Job: work the lock that holds a prosthetic wrist at its bending angle. One sits on the thumb side, where it is pressed; an identical one on the opposite side can be pulled. That makes 300 a year.

All distances lie on the bending axis, from the forearm's middle. The sliding lock plate spans -1.5 to 7 mm and has one M3 thread right through, which both share. Removable threadlocker keeps fingers from unscrewing them. Each passes a hinge sleeve with a 4 mm bore that ends 19 mm out. On the thumb side a return spring, 6 mm across, needs 12 mm between sleeve and button at rest. The stroke is 4.8 mm, against 5 to 10 N. The rubber cover has a 15 mm hole there and rises to 36.6 mm. On the opposite side it has the same hole and lies about 30 mm out.

Wet or gloved fingers must find it and not slip.

Stem and head are round and the forces small, so each is turned in one piece from 7075-T6 and anodised. Aluminium saves mass at the end of the arm.

The stem is 3.94 mm, a sliding fit in the sleeve, and 24 mm long. From the plate's face at 7 mm that puts the head's underside at 31 mm, exactly the 12 mm that the spring needs. The M3 stud is 4.1 mm long; two of them fill 8.2 of the plate's 8.5 mm and don't meet. A relief behind the thread lets the stem's shoulder seat on the plate.

The head is 14 mm across, with 0.5 mm to spare all round in the cover's hole, and 7.5 mm high. It stands 1.9 mm above the cover on the thumb side and about 3 mm on the other, so it can be felt. Nine V-grooves, 0.3 mm deep, roughen the top for a wet thumb; they run straight across, so they are milled after turning. A groove round the side, 1 mm deep, gives fingertips a hold for pulling: on the opposite side it lies 30 to 31.5 mm out, right at the cover's face, with a 1.5 mm lip above it.

CAD program (OpenSCAD, mm):

```openscad
// Lock button.
//
// z = 0 is the stem's shoulder, which seats on the lock plate: at 7 mm on the brief's axis for the thumb side's button, at -1.5 mm and turned over for the other.

$fn = 96;
eps = 0.01;

STEM_D = 4;
STEM_LENGTH = 24;
CAP_D = 14;
CAP_HEIGHT = 7.5;
CAP_GROOVE = 0.3;
CAP_GROOVES = [for (k = [-4:4]) 1.2 * k];  // its top is ribbed

STEM_STUD = 4.1;
STEM_RELIEF = 1;
// (radius, z)
LOCK_BUTTON = [
    [0, -STEM_STUD],
    [1.2, -STEM_STUD],
    [1.5, 0.3 - STEM_STUD],
    [1.5, -STEM_RELIEF],
    [1.15, -STEM_RELIEF],
    [1.15, 0],
    [STEM_D / 2 - 0.03, 0],
    [STEM_D / 2 - 0.03, STEM_LENGTH],
    [CAP_D / 2, STEM_LENGTH],
    [CAP_D / 2, STEM_LENGTH + 4.5],
    [CAP_D / 2 - 1, STEM_LENGTH + 4.5],
    [CAP_D / 2 - 1, STEM_LENGTH + 6],
    [CAP_D / 2, STEM_LENGTH + 6],
    [CAP_D / 2, STEM_LENGTH + CAP_HEIGHT - 0.5],
    [CAP_D / 2 - 0.5, STEM_LENGTH + CAP_HEIGHT],
    [0, STEM_LENGTH + CAP_HEIGHT]
];

module groove() {
    rotate([90, 0, 0])
        linear_extrude(2 * CAP_D, center = true)
            polygon([
                [-CAP_GROOVE - eps, eps],
                [0, -CAP_GROOVE],
                [CAP_GROOVE + eps, eps]
            ]);
}

module button() {
    difference() {
        rotate_extrude() polygon(LOCK_BUTTON);
        for (x = CAP_GROOVES)
            translate([x, 0, STEM_LENGTH + CAP_HEIGHT]) groove();
    }
}

button();
```
